Two of these bearings carry each wheel axle of a small cleaning robot, so we need 1,200,000 a year. Owners will never oil them.

The axle is plain steel, 4.95 mm in diameter up to 0.6 mm from the drive gear's face, where it begins to step down to 4.6 mm. It passes through a boss on a glass-filled nylon gear case, 12.4 mm across at its root and slightly drafted. The wheel hub's face lies on one side and the drive gear's face on the other, 14.6 mm apart, and both bearings must fit between them. Those two faces can stop a bearing that creeps.

Speed is 82 rpm. The wheel is overhung at one end and the gear at the other, so at peak torque the bearing next to the gear sees up to 60 N. Hair and fine dust reach the outside of the boss.

No one will oil it, so the bush carries its own oil: porous bronze, pressed and sintered. That process also suits more than a million plain rings a year.

A length of 4 mm is enough. The bush next to the gear sits 0.3 mm clear of it, so the axle's full diameter bears on 3.7 mm of its length. The pressure is 60/(4.95 × 3.7) = 3.3 MPa at a sliding speed of 0.02 m/s, low for oil-filled bronze. Two such bushes leave a wide gap between them in the 14.6 mm available, which steadies the overhung axle.

The bore is 5.02 mm, 0.07 mm over the axle. The outside is 8 mm: the bush wall is then 1.5 mm, thick enough to fill with powder evenly, and about 2 mm of nylon remains round it.

There is no flange, since hub and gear stop the bush at either end. Both outer edges have a 0.2 mm chamfer that ends in a 0.15 mm flat. The chamfer leads it into its seat, and the flat spares the punch a feather edge.

The model, in FreeCAD:

```python
"""Bush."""

import FreeCAD as App
import Part
from FreeCAD import Vector

AXLE_D = 4.95
BUSH_D = 8
BUSH_L = 4


def turned(*points):
    """A section in r and z, revolved about z."""
    section = [Vector(r, 0, z) for r, z in points]
    face = Part.Face(Part.makePolygon(section + section[:1]))
    return face.revolve(Vector(0, 0, 0), Vector(0, 0, 1), 360)


BUSH_BORE = AXLE_D + 0.07  # the hub and the axle gear keep the two bushes in their seats
BUSH_PROFILE = [(BUSH_BORE / 2, 0), (BUSH_D / 2 - 0.35, 0), (BUSH_D / 2 - 0.15, 0.2), (BUSH_D / 2, 0.2),
                (BUSH_D / 2, BUSH_L - 0.2), (BUSH_D / 2 - 0.15, BUSH_L - 0.2), (BUSH_D / 2 - 0.35, BUSH_L), (BUSH_BORE / 2, BUSH_L)]

result = turned(*BUSH_PROFILE)
Part.show(result)
```
